Inside a small grease relief valve, a spring has to press a ball squarely on its seat. We need the piece between spring and ball. Heights are from the seat's edge.

- Ball: 3 mm across, on a 1.5 mm seat, so its centre is at 1.3 mm when shut.
- The piece slides in a 6.5 mm bore.
- Spring: 6 mm outside, 3.8 mm inside. It presses with 49 N when the valve is shut and 60 N when fully open.
- Shim rings, 3 mm inside and 6 mm outside, lie under the spring to set the pressure and must stay centred.
- A fixed cap closes the bore at 18.5 mm. The piece must meet it after 0.6 to 0.8 mm of lift.
- The bore is vented to outdoor air, -25 to 70 °C.
- 4,000 a year, for two valves in each pump.

Three jobs fall to this piece: centre the ball, carry the shims and spring, and stop the lift. A flange with a long pin does them all, and it is simple turning from free-cutting bar. The load is only 60 N, so it needs no stronger steel.

The flange is 6.3 mm across and slides in the 6.5 mm bore with 0.1 mm of play all round. Its face has a 4 mm wide dimple, left by the point of a 140° drill. The ball centres itself in that cone, so no separate socket has to be machined.

The pin is 2.9 mm across. It passes through the 3 mm shims and keeps them in line, and it clears the inside of the spring by 0.45 mm.

With the ball seated, the flange's face stands 2.17 mm above the seat. At 15.6 mm overall the pin ends at 17.77 mm, which leaves 0.73 mm of lift before it meets the cap.

Damp air reaches it through the vent, so it is zinc-plated.

CAD program (CadQuery, mm):

```python
"""Ball guide, pin upward.

z = 0 is the flange's face on the ball's side, 2.17 mm above the seat's edge when the valve is shut.
"""

from math import radians, tan
import cadquery as cq

DRILL_ANGLE = 140
POINT = 0.5 / tan(radians(DRILL_ANGLE / 2))  # length of a drill's point, in diameters
GUIDE_D = 6.3
GUIDE_T = 2.5
GUIDE_PIN = 2.9
GUIDE_L = 15.6
DIMPLE_D = 4
GUIDE = [(GUIDE_D, 0), (GUIDE_D, GUIDE_T), (GUIDE_PIN, GUIDE_T), (GUIDE_PIN, GUIDE_L)]

guide = (
    cq.Workplane("XZ")
    .moveTo(0, DIMPLE_D * POINT)
    .lineTo(DIMPLE_D / 2, 0)
    .polyline([(d / 2, z) for d, z in GUIDE], includeCurrent=True)
    .lineTo(0, GUIDE_L)
    .close()
    .revolve(360, (0, 0, 0), (0, 1, 0))
)

result = guide
```
